An underwater gripper needs a screw that turns a gear motor's rotation into a push on its rod and holds the grip with the power off. It runs dry and greased. Distances run forward from the rear face of its ball bearing, which is 12 × 32 × 10 mm. The motor gives 1.5 N m through an 8 mm shaft with a flat, which ends 10 mm behind that face. The shaft is secured through an access hole 17 mm behind it, inside a 20 mm bore. The rod is 12 mm bronze and can be tapped 26 mm deep. Its near end travels from 26 to 35 mm, and it needs at least 1,500 N. Ten a year.

M8 × 1.25 suits both demands. Its 3° lead angle is far below the friction angle of about 10°, so it can't be driven back. At a friction of 0.16, 1.5 N m gives 1,500 / (3.6 × 0.24) = 1,700 N. The screw is turned from 316, which runs well in greased bronze.

The thread reaches from 21 to 49 mm. With the rod fully out, 14 mm still engage, at about 10 MPa on the flanks. The weakest section is the 6.4 mm relief behind it: 53 MPa of thrust and 29 MPa of torsion.

The push throws the screw backward, so an M10 × 1 thread in front of the bearing takes a nut that carries the load into the inner ring. The 17 mm hub behind forms the other shoulder. It is bored 8 mm for the shaft and tapped M4, 17 mm back, for a set screw on the flat.

The part in OpenSCAD (millimetres):

```openscad
// Lead screw. Forward is +z, and the bearing's rear face lies at z = -94.

$fn = 96;
eps = 0.01;

GRIP_TUBE_Z = -68;
GRIP_SPIGOT = 26;
THRUST_BEARING = [12, 32, 10];  // 6201
THRUST_Z = GRIP_TUBE_Z - GRIP_SPIGOT;
SET_SCREW_Z = -111;
MOTOR_SHAFT = [8, 20];
LEAD_THREAD = [8, 1.25];  // M8, self-locking, packed with MoS2 grease like the rod's bore
LEAD_Z = [-73, -45];
LEAD_HUB = [17, 24];
LOCK_THREAD = [10, 1];
LOCK_Z = [-83.5, -77];

hub = LEAD_HUB[0];
hub_l = LEAD_HUB[1];
d = LEAD_THREAD[0];
start = LEAD_Z[0];
end = LEAD_Z[1];
bore = MOTOR_SHAFT[0];
back = THRUST_Z - hub_l;
journal = THRUST_BEARING[0] + 0.008;
nut = LOCK_THREAD[0];
lock = LOCK_Z;

// Half the section of a turned piece, through [diameter, z].
module profile(points) {
    polygon([for (p = points) [p[0] / 2, p[1]]]);
}

module screw() {
    difference() {
        rotate_extrude()
            profile([
                [0, back + 19], [bore - 0.2, back + 19], [bore - 0.2, back + 18], [bore, back + 18],
                [bore, back + 0.5], [bore + 1, back], [hub, back], [hub, THRUST_Z], [journal, THRUST_Z],
                [journal, lock[0] - 2.1], [journal - 1, lock[0] - 1.6], [nut - 1.4, lock[0] - 1.6],
                [nut - 1.4, lock[0]], [nut, lock[0]], [nut, lock[1] - 0.6], [nut - 1.2, lock[1]],
                [d - 1.6, lock[1]], [d - 1.6, start], [d, start], [d, end - 0.8], [d - 1.6, end], [0, end]
            ]);
        translate([hub / 2 - 7, 0, SET_SCREW_Z])
            rotate([0, 90, 0])
                cylinder(h = 7 + eps, r = 4 / 2);
    }
}

screw();
```
